Between a small motor's pinion and the first reduction wheel we need an idler gear. Two a year, one in each drive.

The pinion is brass, with 10 teeth of module 0.4. The driven wheel is acetal and has 40 teeth of the same module. The idler turns on a fixed 2 mm steel pin, 8.04 mm from the pinion's centre and 14.04 mm from the wheel's. Both distances include 0.04 mm of spread for swelling. The bosses at the ends of the pin stand 2.6 mm apart.

The motor runs at up to 8200 rpm in both directions and gives at most 7.8 mN m. The housing is closed and room-warm. The gear should run quietly and need little care.

The pin's place sets the tooth count: 2 × 8.00 / 0.4 − 10 = 30. The distance to the wheel agrees, since (30 + 40) × 0.2 = 14.

Width is free up to the bosses. I use 2.2 mm, which leaves 0.2 mm at each face. The pinion pushes with 7.8 mN m / 2 mm = 3.9 N. On this width a tooth sees 3.9 / (2.2 × 0.4 × 0.36) = 12 MPa, low for acetal even though an idler's teeth bend both ways.

Acetal also runs quietly on brass, and slides on the steel pin without a bush at 2730 rpm, but pin and teeth need a smear of grease at assembly. The wheel is acetal too, and the two would squeak and wear if dry. The pin carries both tooth forces: at half torque and half speed that is 3.9 N / (2 × 2.2) = 0.9 MPa at 0.14 m/s, or 0.13 MPa m/s, and dry acetal on steel bears about 0.1. The bore is 2.05 mm.

Two gears are quickest from bar: turn the blank, ream it and part it off in one holding, so that bore and rim run true, then hob the teeth. They are cut slightly thin for backlash. The faces stay plain, with no hub or web.

The part in CadQuery (millimetres):

```python
"""First idler, centred on its pin; z counts from the housing's parting face, and the bosses end at 11.2 and 13.8."""

import math
import cadquery as cq

FIRST_STAGE = (11.4, 13.6)
GEAR_BORE = 2.05
BACKLASH = 0.14
FIRST_IDLER = (30, 0.4)


def polar(origin, radius, degrees):
    return origin[0] + radius * math.cos(math.radians(degrees)), origin[1] + radius * math.sin(math.radians(degrees))


def teeth(gear, span):
    """Involute teeth, 20 degrees, the first on +x."""
    count, module = gear
    pitch, angle = count * module / 2, math.radians(20)
    base, tip, root = pitch * math.cos(angle), pitch + module, pitch - 1.25 * module

    def half(r):
        roll = math.acos(min(base / r, 1))
        return math.degrees((math.pi / 2 - BACKLASH) / count + math.tan(angle) - angle - math.tan(roll) + roll)

    start = max(base, root + 0.1)
    flank = [(r, half(r)) for r in (start, (start + tip) / 2, tip)]
    waist = flank[0][1]
    outline = cq.Workplane("XY", origin=(0, 0, span[0])).moveTo(*polar((0, 0), root, -waist))
    for turn in (360 * k / count for k in range(count)):
        rise, fall = ([polar((0, 0), r, turn + side * a) for r, a in flank] for side in (-1, 1))
        outline = (
            outline.lineTo(*rise[0])
            .threePointArc(rise[1], rise[2])
            .lineTo(*fall[2])
            .threePointArc(fall[1], fall[0])
            .lineTo(*polar((0, 0), root, turn + waist))
        )
        if turn < 360 * (count - 1.5) / count:
            outline = outline.lineTo(*polar((0, 0), root, turn + 360 / count - waist))
    return outline.close().extrude(span[1] - span[0])


gear = FIRST_IDLER
span = FIRST_STAGE
bore = GEAR_BORE

result = teeth(gear, span).faces(">Z").workplane(origin=(0, 0, 0)).hole(bore)
```
